- Shell of a robot arm's large joint: it holds gear and motor and carries the next link on its side. 3,000 a year.
- Datum: front face z = 0, z along the joint's axis toward the cap, x toward the link.
- Front: shaft seal 110 mm outside, 5 wide. Behind it two flanges of 107.7 mm, clamped against a face at z = 28 by 12 M4 on a 100 mm circle, first at 15°.
- Gear support: pilot 92 h6, z = 28 to 31.
- Motor carrier, from the rear: pilot 92 h6, z = 82 to 86, then a 109.5 mm flange held by four M4 on a 100 mm circle, first at 65°. It must run true to the gear.
- Link: spigot 100 h7, up to 10 long, axis at z = 68, shoulder at x = 76, 12 radial M4 at x = 70.5 and, midway between two of them on the side toward the cap, a 4 mm clocking pin.
- Cap gasket: 110 mm spigot on a plane tilted 20°, crossing the axis at z = 114 and highest toward the link.
- A harness of three 2.4 mm wires, 14 mm wide side by side, passes from the cap to the link, and so must its plugs, up to 11.5 mm across. The torque gauge's lead runs beside it, from the gear support to the cap.
- Zero: a 4 mm gauge is laid in the front rim, toward the link or opposite, and in a slot of the part that turns in front of it.
- Load: 204 N m peak. Dust and damp cloths outside.

Gear and motor must share one centre line, so a single 92 H6 bore runs through two inner ledges and takes both pilots. The front ledge, 8 mm thick, holds the 12 M4 that pass the gear's torque. The rear one, 10 mm thick, holds the motor.

The ledges stand inside a 110 mm room, which a solid die core could not leave. The housing is therefore cast in A356 by gravity round a sand core, hardened to T6, and then bored.

The barrel is 120 mm across with a 5 mm wall. The 112 mm side port joins it with a 5 mm radius. Across the port the barrel's wall stays, apart from a window about 36 mm high between the ledges, so both ledges keep their backing. A 22 mm way through the rear ledge lets the harness reach that window.

A small notch in the front ledge passes the torque gauge's lead. Two 4 mm notches in the front rim serve to set the joint's zero.

The part in FreeCAD (millimetres):

```python
"""Large housing."""

import math

import FreeCAD as App
import Part
from FreeCAD import Vector

CLEARANCE = {2: 2.4, 2.5: 2.9, 3: 3.4, 4: 4.5, 5: 5.5, 6: 6.6, 8: 9}  # ISO 273, medium
COUNTERSINK = {3: 6.8, 4: 9}
PLAY = 0.02  # added to the width of the clocking pin's slot
LEAD_IN = 0.5
STOCK = 2  # left for machining on the A356 castings, which are first solution treated and aged to T6

radius = 60
port_z = 68  # front face to the port's axis
port = 77  # axis to the front face of the next joint
port_r = 56
blend = 5
top = 159  # crown of the cap
seam = 114  # the cap's slanted seam, on the axis
slant = 20
wall = 5
spigot_r = 50  # output flange in the next link
spigot = 10
link_screw = (4, 12, 12)  # thread, length, count
link_screw_z = -6.5
link_pin = (4, 12)  # clocks a spigot in its link
seal_r = 55
seal = 5
seat_r = 54  # room for bearing and torque ring
ledge_r = 46  # one bore centres torque ring and stator carrier
front0, front1 = 28, 36  # front ledge
rear0, rear1 = 76, 86  # rear ledge
ledge_pcd = 100
bearing_screw = (4, 20, 12)
carrier_screw = (4, 12, 4)
carrier_screw_start = 65
cable_way = 22

JOINT_GAP = 1  # between a housing and the link that it turns
RIBBON_WAY = (10, 2.5)  # diameter and depth of the notch that lets the gauge's lead past the torque ring's rim
ZERO_NOTCH = 4  # its length
seam_rise = radius * math.tan(math.radians(slant))
bore_r = radius - wall
X = Vector(1, 0, 0)
Y = Vector(0, 1, 0)
Z = Vector(0, 0, 1)


def polar(r, angle, z=0.0):
    return Vector(r * math.cos(math.radians(angle)), r * math.sin(math.radians(angle)), z)


def angles(count, start=0.0):
    return [start + k * 360 / count for k in range(count)]


def turned(profile, rounded=(), fillet=0):
    """A turned shape from its half section (r, z); the square corners listed in rounded take the fillet."""
    points = [Vector(r, 0, z) for r, z in profile]
    edges = []
    last = points[-1]
    for before, corner, after, place in zip(points[-1:] + points, points, points[1:] + points[:1], profile):
        if place in rounded:
            start = corner + (before - corner).normalize() * fillet
            end = corner + (after - corner).normalize() * fillet
            centre = start + end - corner
            middle = centre + (corner - centre).normalize() * fillet
            edges.append(Part.LineSegment(last, start).toShape())
            edges.append(Part.Arc(start, middle, end).toShape())
            last = end
        else:
            edges.append(Part.LineSegment(last, corner).toShape())
            last = corner
    return Part.Face(Part.Wire(edges)).revolve(Vector(0, 0, 0), Z, 360)


def drills(d, pcd, count, start, z, depth):
    """Cylinders on a pitch circle, from z upwards."""
    return [Part.makeCylinder(d / 2, depth, polar(pcd / 2, a, z)) for a in angles(count, start)]


# The datum of the joint that fits the side port: its x is Z and its z is X
port_frame = App.Placement(Vector(port, 0, port_z), App.Rotation(Vector(1, 0, 1), 180))

# Skin: barrel and side port, blended and cut off at the slanted seam
barrel = Part.makeCylinder(radius, top).rotated(Vector(0, 0, 0), Z, 180)
branch = Part.makeCylinder(port_r, port - JOINT_GAP, Vector(0, 0, port_z), X)
skin = barrel.fuse(branch).removeSplitter()
# Where two round bodies run into each other
crossing_edges = [e for e in skin.Edges if not isinstance(e.Curve, (Part.Line, Part.LineSegment, Part.Circle))]
skin = skin.makeFillet(blend, crossing_edges)
seam_plane = App.Placement(Vector(0, 0, seam), App.Rotation(Y, -slant))
above = Part.makeBox(300, 300, 150, Vector(-150, -150, 0)).transformed(seam_plane.toMatrix())
skin = skin.cut(above)

# The cast room: two ledges in the barrel, a window to the port and a cable way past the motor
prints = 1
core_end_r, core_ledge_r = seat_r - 1.5, ledge_r - 1.5
core_top = seam + seam_rise + prints
steps = [(core_end_r, front0 - 1.5), (core_ledge_r, front0 - 1.5), (core_ledge_r, front1), (bore_r, front1),
         (bore_r, rear0), (core_ledge_r, rear0), (core_ledge_r, rear1 + 1.5), (core_end_r, rear1 + 1.5)]
window = Part.makeCylinder(spigot_r - STOCK, port + prints, Vector(0, 0, port_z), X)
window = window.cut(Part.makeCylinder(radius, front1 + 3))
window = window.cut(Part.makeCylinder(radius, core_top - rear0 + 0.5, Vector(0, 0, rear0 - 0.5)))
room = turned([(0, -prints), (core_end_r, -prints), *steps, (core_end_r, core_top), (0, core_top)], steps, 2)
way = Part.makeBox(20, cable_way, rear1 - rear0 + 8, Vector(bore_r - 0.3 - 20, -cable_way / 2, rear0 - 4))
way = way.makeFillet(3, [e for e in way.Edges if e.BoundBox.ZLength > 1])
core = window.fuse(room).removeSplitter().fuse(way).removeSplitter()

# Seal seat, bearing seat, the bore through both ledges and the motor room
bore = turned([(0, 0), (seal_r + LEAD_IN, 0), (seal_r, LEAD_IN), (seal_r, seal),
               (seat_r + LEAD_IN, seal), (seat_r, seal + LEAD_IN), (seat_r, front0),
               (ledge_r, front0), (ledge_r, rear1), (bore_r, rear1), (bore_r, top), (0, top)])

# The H7 bore in a link that takes an output flange or a tube's spigot
floor = -JOINT_GAP - spigot
mouth = turned([(0, floor), (spigot_r, floor), (spigot_r, -JOINT_GAP - LEAD_IN),
                (spigot_r + LEAD_IN, -JOINT_GAP), (0, -JOINT_GAP)]).transformed(port_frame.toMatrix())

# The screw holes round a link's mouth, and the slot that clocks it
d, _, count = link_screw
sink_r, hole_r = COUNTERSINK[d] / 2, CLEARANCE[d] / 2
depth = port_r - spigot_r + 1
sunk = turned([(0, -depth), (hole_r, -depth), (hole_r, hole_r - sink_r), (sink_r + 1, 1), (0, 1)])
link_holes = []
for a in angles(count, 180 / count):
    outward = App.Placement(polar(port_r, a, link_screw_z), App.Rotation(Z, a) * App.Rotation(Y, 90))
    link_holes.append(sunk.transformed((port_frame * outward).toMatrix()))
slot_width = link_pin[0] + PLAY
slot_depth = link_pin[0] / 2 + 0.5 - link_screw_z - JOINT_GAP
slot = Part.makeBox(port_r - spigot_r + 2, slot_width, slot_depth,
                    Vector(spigot_r - 1, -slot_width / 2, -JOINT_GAP - slot_depth)).transformed(port_frame.toMatrix())

housing_holes = (drills(bearing_screw[0], ledge_pcd, bearing_screw[2], 15, front0, front1 - front0 + 1)
                 + drills(carrier_screw[0], ledge_pcd, carrier_screw[2], carrier_screw_start, rear0 - 1, rear1 - rear0 + 1))

# The way for the gauge's lead through the front ledge, and two zero notches in the front rim.
# An axis is mastered where a gauge lies in one of these and in the slot of the link that it turns
ribbon_d, ribbon_depth = RIBBON_WAY
housing_notches = (drills(ribbon_d, 2 * (ledge_r + ribbon_depth) - ribbon_d, 1, 0, front0, front1 - front0 + 1)
                   + drills(link_pin[0], 2 * radius, 2, 0, 0, ZERO_NOTCH))

part = skin.cut(core).cut(bore).cut(mouth)
for tool in link_holes + [slot] + housing_holes + housing_notches:
    part = part.cut(tool)

result = part.removeSplitter()
Part.show(result)
```
